Under the deck of a small drone hang two pins that carry the rear of its floating camera cradle; the year's need is 6,000. Each is held by an M2 screw that comes down through a 2 mm plate and reaches 4 mm into it. A hollow silicone damper slides on from the top end, and the underside of its foot must stay 10.4 mm below the plate. The foot is 1.1 mm thick and 4.9 mm wide with a 2.8 mm bore; higher up, the damper's neck is 4.7 mm wide inside and must not rub. The cradle's eye is 5.8 mm wide and may not drop off in a crash, when each pin sees about 2 N sideways. Propeller blades pass underneath, 12.7 mm below the plate, and need 1 mm of air.

Height is short here, so the pin ends right under the damper. Its last 0.7 mm is a flange, which brings the whole pin to 11.1 mm and leaves 1.6 mm above the blades' level. The flange is 6.5 mm across: the damper's foot stands on it, and the 5.8 mm eye can't pass it.

Above the flange a waist, 3.0 mm across and 1.1 mm long, grips the foot's 2.8 mm bore. The shank is 3.5 mm, which leaves 0.6 mm all round inside the neck. Sideways, 2 N at 10.4 mm gives 21 N·mm. At the top edge, tapered to 3.1 mm round the thread, the modulus is 2.4 mm³ and the stress about 9 MPa, little for 6061-T6.

I turn it from bar. The M2 thread is 5 mm deep, and its drilled hole ends above the waist, so the thinnest part stays solid. The top edge is tapered to let the damper on.

The part in FreeCAD (millimetres):

```python
"""Damper pin. z = 0 is the top of its flange, where the damper stands; the plate's underside is at z = PIN_L, 10.4 mm higher."""

import FreeCAD as App
import Part
from FreeCAD import Vector

M2 = 2.0
M2_PITCH = 0.4
M2_CORE = 1.6
PLATE = 2
FOOT_H = 2
POST_D, POST_L, POST_THREAD, POST_LEAD = 3.5, 22, 5, (0.2, 0.5)  # the frame's posts between its two plates; the pin shares their diameter, thread and lead-in (deep, long), the last at its top only
Z_LOWER = FOOT_H + PLATE  # top of the lower plate
Z_UNDER = Z_LOWER + POST_L  # underside of the upper plate
PIVOT = (-47.9, 0, 21)
SHELF_T = 1.5
DAMPER_FOOT = (4.9, 1.1)
DAMPER_RISE = 3.9
PIN_HEAD, WAIST_D = (6.5, 0.7), 3  # the flange is wider than the cradle's eye, and stops it in a knock
Z_DAMPER = PIVOT[2] - SHELF_T - DAMPER_RISE
PIN_L = Z_UNDER - Z_DAMPER


def tapped_end(z, way):
    """Half section of a blind M2 hole that opens at z and runs in along way, from the axis out to its mouth."""
    drilled = POST_THREAD + 4 * M2_PITCH
    return [(0, z + way * (drilled + 0.3 * M2_CORE)), (M2_CORE / 2, z + way * drilled), (M2_CORE / 2, z + way * POST_THREAD), (M2 / 2, z + way * POST_THREAD), (M2 / 2, z)]


def turned(section):
    """Revolves a half section of (radius, z) into a solid."""
    points = [Vector(r, 0, z) for r, z in section]
    half = Part.Face(Part.makePolygon(points + points[:1]))
    return half.revolve(Vector(0, 0, 0), Vector(0, 0, 1), 360)


def post_end(z, way):
    """Half section of the pin's tapped end at z: the hole, and the lead-in outside."""
    return tapped_end(z, way) + [(POST_D / 2 - POST_LEAD[0], z), (POST_D / 2, z + way * POST_LEAD[1])]


def damper_seat(z):
    """Half section of the flange that a damper stands on at z, and of the waist that holds its foot."""
    flange, waist, top = PIN_HEAD[0] / 2, WAIST_D / 2, z + DAMPER_FOOT[1]
    return [(flange, z - PIN_HEAD[1]), (flange, z), (waist, z), (waist, top), (POST_D / 2, top)]


pin = turned([(0, -PIN_HEAD[1])] + damper_seat(0) + post_end(PIN_L, -1)[::-1])

result = pin
Part.show(result)
```
